Two of these sweep leaves and grit along a pool floor to the suction mouth of a slow cleaner. Each is clamped under the machine, its back against a ceiling 20 mm above the floor. The clamp has a recess 140.4 mm long, 6.4 mm wide and 2 mm deep, and below that a slot 2.6 mm wide, down to 16 mm above the floor. The hard underside around it is 13 mm up. The brush must touch the floor, follow wrinkles in a vinyl liner and not mark it. The machine pushes with only 5 N and needs nearly all of it against drag, so stiff bristles would stop it. It wears in chlorinated water and is sold as a spare; production needs 300,000 a year.

With so little thrust in hand, the brush must sweep without pressing. It is moulded in soft TPE as one strip, which costs less than set bristles and cannot shed them.

The base is 140 x 6 x 2 mm and fills the clamp's recess. A 2.2 mm web carries on to 9 mm above the floor. It stays below the hard underside, so dirt meets something soft first.

From the web hang 35 teeth at a pitch of 4 mm, and they just reach the floor. Each is 0.7 mm thick across the strip, 9 mm long, and tapers from 2.7 to 1.8 mm in width. It should bend aside at under 0.01 N, so a whole brush takes less than 0.35 N. Gaps of 1.3 to 2.2 mm let the teeth move one by one over a wrinkle.

The mould parts through the middle of the teeth, which makes such thin shapes easy to fill and release.

The part in CadQuery (millimetres):

```python
"""Brush. Its thin teeth reach the floor, and bend aside under a hundredth of a newton each. z = 0 is its back, 20 mm above the floor."""

import cadquery as cq

TRAY_FLOOR = 13
BRUSH_LENGTH = 140
BRUSH_TEETH = 35
BRUSH_TOOTH = 9
HOLDER = (166, 13, 4)
CHANNEL_TOP = TRAY_FLOOR + HOLDER[2] + 3  # the ceiling's height above the floor: the clamp (HOLDER) and its screw heads lie sunk in the hard underside

pitch, reach, web = BRUSH_LENGTH / BRUSH_TEETH, CHANNEL_TOP, BRUSH_TOOTH - CHANNEL_TOP

tooth = (
    cq.Workplane("XZ")
    .polyline([(-0.9, -reach), (0.9, -reach), (1.4, web + 1), (-1.4, web + 1)])
    .close()
    .extrude(0.35, both=True)
)

brush = (
    cq.Workplane("XY")
    .rect(BRUSH_LENGTH, 6)
    .extrude(-2)
    .union(cq.Workplane("XY").rect(BRUSH_LENGTH, 2.2).extrude(web))
    .rarray(pitch, 1, BRUSH_TEETH, 1)
    .eachpoint(lambda loc: tooth.val().moved(loc), combine=True)
)

result = brush
```
